The bottom of a relay socket closes its shell, supports live strips and grips a 35 mm rail. Millimetres: x from one end of the 77.5 shell, z from the mounting face.
- Shell opening: x 1.2 (0 across the middle 13.8) to 76.3, 36.2 wide. Windows 4 x 2 each side at x 11.8, 44, 65.8; sills z 1.8, 5.3, 1.8.
- Two M3 panel screws pull the shell down at x 34.8, in a notch on each side. The notches' walls reach down into the opening, up to 7.6 wide, with round ends centred 14.7 from the middle. The shell's partitions between clamps and its channel walls between strips end at z 6.2.
- A peg of the shell, 5.6 wide, hangs on the middle at x 0.2 to 1.2, from z 4.7 down to 2.1, and ends the latch's outward travel.
- Rail: seated at z 3.5 between x 21.6 and 57.1, lips 1 or 1.5 thick. A latch 8.6 wide, flanges 11 wide at z 1.3 to 3.25, slides in from x 0; its spring seats at x 3.9, z 2.1.
- Relay contacts press strips down at z 11.7, on a 19.05 circle about x 44. Three contacts of a timer module do the same at x 22, 5 either side of the middle, and at x 21.3 on the middle. One strip, 3.5 wide, runs along the middle from x 24 to 51 with its underside at z 4.7.
- Twelve clamp tongues, 6.15 apart, shoulders 8.9 inside the end faces. Undersides z 18.2, three at 11.7. 60 N push each. Open clamps rest 7 lower; wires stop 11.4 deep.
- 250 V, 70 °C; 200,000 yearly.

Everything stands on the floor or hangs below it, so one moulding in flame-retardant, glass-filled PA6 can do it all. Slides form the latch's T-slot, the barbs and the rail hook.

The tray is 74.9 x 36.0 mm, 0.1 mm clear all round. Along the sides, a rim up to z 7.1, 2.4 mm above the floor, lengthens the surface path from live metal to the rail.

Behind each clamp stands a pedestal 5 mm wide with a 3.5 mm channel. Its cheeks carry the tongue's shoulders, and the channel's end stops the wire. Ribs 11.2 mm up support the nine high clamps when open; the three low ones rest on the floor. Posts 1.6 mm thick stand under the relay and timer contacts.

The fixed hook reaches up to 1.5 mm behind the rail's lip. Its slot is at least 1.6 mm high, with a wedge at its root for thinner lips. A fin seats the latch's spring. Six barbs hold it all in the shell.

CAD program (CadQuery, mm):

```python
"""Base. Closes the housing, carries strips and cages and holds the rail."""

from math import cos, radians, sin, tan
import cadquery as cq

LENGTH = 77.5
WIDTH = 38
WALL, DRAFT, EDGE, PLAY = 1.2, 0.5, 0.4, 0.1
MODULE_X = 22
MODULE_Y = 5
NOTCH_X = 34.8
BACKING_D = 7.6
BACKING_Y = 14.7
WINDOWS, WINDOW = [(11.8, 1.8), (44, 5.3), (65.8, 1.8)], (4, 2)  # x and sill of each
RAIL, RAIL_Z, LIP_GAP, GRIP = (21.6, 57.1), 3.5, 1.6, 1.5
HOOK_W = 35
HOOK_WEDGE = (0.3, 0.7)
CENTRE = (44, 0)
PINS = 11
PITCH = 6.15
SCREW_X = 6.3
LOW_SILL, HIGH_SILL, OPENING = 7.9, 14.4, 3.8  # floors of the open cages, and the room above them
POCKET_W = 5.45
PARTITION_Z = 6.2
RIB = 0.9
WIRE_STOP = 11.4
CAGE_L = 4.8
CAGE_INSIDE = 3.5
TONGUE_X = 2.8
START_X = 21.3  # x of the timer module's third contact, on the middle
FLOOR_Z, RIM_Z, POST_D, POST_R, PEDESTAL_W = RAIL_Z + WALL, 7.1, 1.6, 10, 5
BEARERS_X = (19.6, 58.2)  # over the inner ends of the feet
BARBS = [(3.2, 0.75), (2.8, 0.5), (3.2, 0.75)]  # width and reach, less where the notch stiffens the wall
LATCH_W = 8.6
FLANGE_W = 11
FLANGE_Z = 1.3
GATE_W = 13.8
PEG_W = 5.6
FIN = (1.4, 3.9)
FIN_W = 1
SPRING_D = 2.2
SIDES = (1, -1)
STANDING = (True, True, False)
INNER_W = 5 * PITCH + POCKET_W
SKIRT_H = LOW_SILL - FLOOR_Z
SHOULDER_X = SCREW_X + CAGE_L / 2 + 2 * PLAY
LOW = LOW_SILL + OPENING
SPRING_Z = RAIL_Z - 3 * PLAY - SPRING_D / 2
TERMINALS = [(way, (2.5 - i) * PITCH, LOW_SILL if pin in (2, 10) else HIGH_SILL)
             for way, row in ((1, (10, 11, 6, 2, 1, 2)), (-1, (9, 8, 7, 5, 3, 4))) for i, pin in enumerate(row)]
MODULE_CLIPS = [(MODULE_X, -MODULE_Y), (START_X, 0), (MODULE_X, MODULE_Y)]


def bearing(pin):
    return 180 + (pin - 0.5) * 360 / PINS


def spoke(pin, radius):
    """The point at that radius toward a relay pin; half numbers lie between two pins."""
    angle = radians(bearing(pin))
    return CENTRE[0] + radius * cos(angle), CENTRE[1] + radius * sin(angle)


def inward(way, depth):
    """The x that lies so deep behind the end face of a row."""
    return depth if way > 0 else LENGTH - depth


def lean(height):
    return height * tan(radians(DRAFT))


def block(x0, x1, width, z0, z1, y=0, plane="XY"):
    """A rectangle extruded up or down with draft, full size at z0."""
    return (
        cq.Workplane(plane)
        .workplane(offset=z0)
        .center((x0 + x1) / 2, y)
        .rect(abs(x1 - x0), width)
        .extrude(z1 - z0, taper=DRAFT)
    )


def latch_grooves():
    """The two grooves of the latch's T-slot, drafted toward the end at x = 0."""
    flare, inner, outer = lean(RAIL[0]), LATCH_W / 2 - 2 * PLAY, FLANGE_W / 2 + 1.5 * PLAY
    height, middle = RAIL_Z - FLANGE_Z + PLAY + 2 * flare, (FLANGE_Z + RAIL_Z) / 2
    return [block(side * inner, side * (outer + flare), height, 0, RAIL[0] + PLAY, middle, "YZ") for side in SIDES]


def lip_slot(side):
    """Half of the slot for the rail's lip behind the fixed hook, with a wedge at its root, drafted toward the side."""
    run, rise = HOOK_WEDGE
    return (
        cq.Workplane("XZ", origin=(RAIL[1], side * WIDTH / 2, RAIL_Z))
        .polyline([(-2 * GRIP, -LIP_GAP), (-run, -LIP_GAP), (0, rise - LIP_GAP), (0, 0), (-2 * GRIP, 0)])
        .close()
        .offset2D(lean(WIDTH / 2) + PLAY / 10, "intersection")
        .extrude(side * WIDTH / 2, taper=DRAFT)
    )


end, width, guide = WALL + PLAY, INNER_W - 2 * PLAY, GATE_W - 2 * PLAY


def outline(z, inset=0):
    """The plan of the tray with its two notches, drawn at height z and set in from the edge."""
    x0, x1, y = end + inset, LENGTH - end - inset, width / 2 - inset
    r = BACKING_D / 2 + inset
    return (
        cq.Workplane("XY", origin=(0, 0, z))
        .moveTo(x0, -y)
        .lineTo(NOTCH_X - r, -y)
        .lineTo(NOTCH_X - r, -BACKING_Y)
        .threePointArc((NOTCH_X, r - BACKING_Y), (NOTCH_X + r, -BACKING_Y))
        .lineTo(NOTCH_X + r, -y)
        .lineTo(x1, -y)
        .lineTo(x1, y)
        .lineTo(NOTCH_X + r, y)
        .lineTo(NOTCH_X + r, BACKING_Y)
        .threePointArc((NOTCH_X, BACKING_Y - r), (NOTCH_X - r, BACKING_Y))
        .lineTo(NOTCH_X - r, y)
        .lineTo(x0, y)
        .close()
    )


# Tray whose rim lengthens the creepage path to the rail and the windows
base = outline(0).extrude(RIM_Z, taper=DRAFT)
base = base.cut(outline(RIM_Z, RIB).extrude(FLOOR_Z - RIM_Z, taper=DRAFT))
for x in (0, LENGTH):
    base = base.cut(cq.Workplane(origin=(x, 0, FLOOR_Z)).box(2 * TONGUE_X, WIDTH, RIM_Z, centered=STANDING))
# lower round the notches, under the housing's walls
base = base.cut(
    cq.Workplane(origin=(NOTCH_X, 0, PARTITION_Z - PLAY))
    .box(2 * BACKING_D, 2 * BACKING_Y + 1, RIM_Z, centered=STANDING)
)

# Rail recess, cored feet, fixed hook
base = base.cut(block(*RAIL, WIDTH, 0, RAIL_Z))
for x0, x1 in ((end, RAIL[0]), (RAIL[1], LENGTH - end)):
    base = base.cut(block(x0 + WALL, x1 - WALL, width - 2 * WALL, 0, RAIL_Z))
hook = (
    cq.Workplane("XZ", origin=(RAIL[1], 0, 0))
    .polyline([(0, 0), (EDGE, 0), (EDGE, RAIL_Z), (-GRIP, RAIL_Z), (-GRIP, RIB)])
    .close()
    .extrude(HOOK_W / 2, both=True)
)
base = base.union(hook)

# T-slot of the latch, the gap for the housing's peg, and the fin that seats the spring and stops the latch
base = base.union(block(PLAY, RAIL[0] - PLAY, guide, FLOOR_Z, 0))
base = base.cut(block(-1, RAIL[0] + 1, LATCH_W + 4 * PLAY, 0, RAIL_Z))
for tool in [*latch_grooves(), lip_slot(1), lip_slot(-1)]:
    base = base.cut(tool)
base = base.cut(block(-1, end, PEG_W + 4 * PLAY, FLOOR_Z, RAIL_Z))
base = base.union(block(*FIN, FIN_W, RAIL_Z, SPRING_Z - SPRING_D / 2 + 2 * PLAY))

# Barbs, whose catching faces lie on the windows' sills
for side in SIDES:
    for (x, sill), (breadth, reach) in zip(WINDOWS, BARBS):
        wall = cq.Plane(origin=(x, side * (width / 2 - lean(sill)), sill), xDir=(0, side, 0), normal=(side, 0, 0))
        barb = (
            cq.Workplane(wall)
            .polyline([(-0.2, 0), (reach, 0), (reach, 0.5), (-0.2, WINDOW[1] - 3 * PLAY)])
            .close()
            .extrude(breadth / 2, both=True)
        )
        base = base.union(barb)

# Behind each cage a pedestal bears the tongue's shoulders and stops the wire; the high cages stand on ribs when open
for way, y, sill in TERMINALS:
    top = sill + OPENING
    base = base.union(block(inward(way, SHOULDER_X - PLAY / 2), inward(way, WIRE_STOP + RIB),
                            PEDESTAL_W + 2 * lean(top - FLOOR_Z), FLOOR_Z, top, y))
    base = base.cut(block(inward(way, SCREW_X), inward(way, WIRE_STOP), CAGE_INSIDE, top, FLOOR_Z, y))
    if sill == HIGH_SILL:
        base = base.union(block(inward(way, TONGUE_X), inward(way, WIRE_STOP + PLAY), RIB, FLOOR_Z, sill - SKIRT_H, y))

# Bearers that pass the panel screws' load from the channel walls to the feet, ribs that meet the partitions, a post under each clip
for x in BEARERS_X:
    base = base.union(block(x - RIB, x + RIB, width - RIB, FLOOR_Z, PARTITION_Z))
for way in SIDES:
    for i in range(-2, 3):
        base = base.union(block(inward(way, TONGUE_X), inward(way, WIRE_STOP), WALL, FLOOR_Z, PARTITION_Z - PLAY, i * PITCH))
posts = (
    cq.Workplane("XY", origin=(0, 0, FLOOR_Z))
    .pushPoints([spoke(pin, POST_R) for pin in range(1, PINS + 1)] + MODULE_CLIPS)
    .circle(POST_D / 2)
    .extrude(LOW - FLOOR_Z, taper=DRAFT)
)
base = base.union(posts)

result = base
```
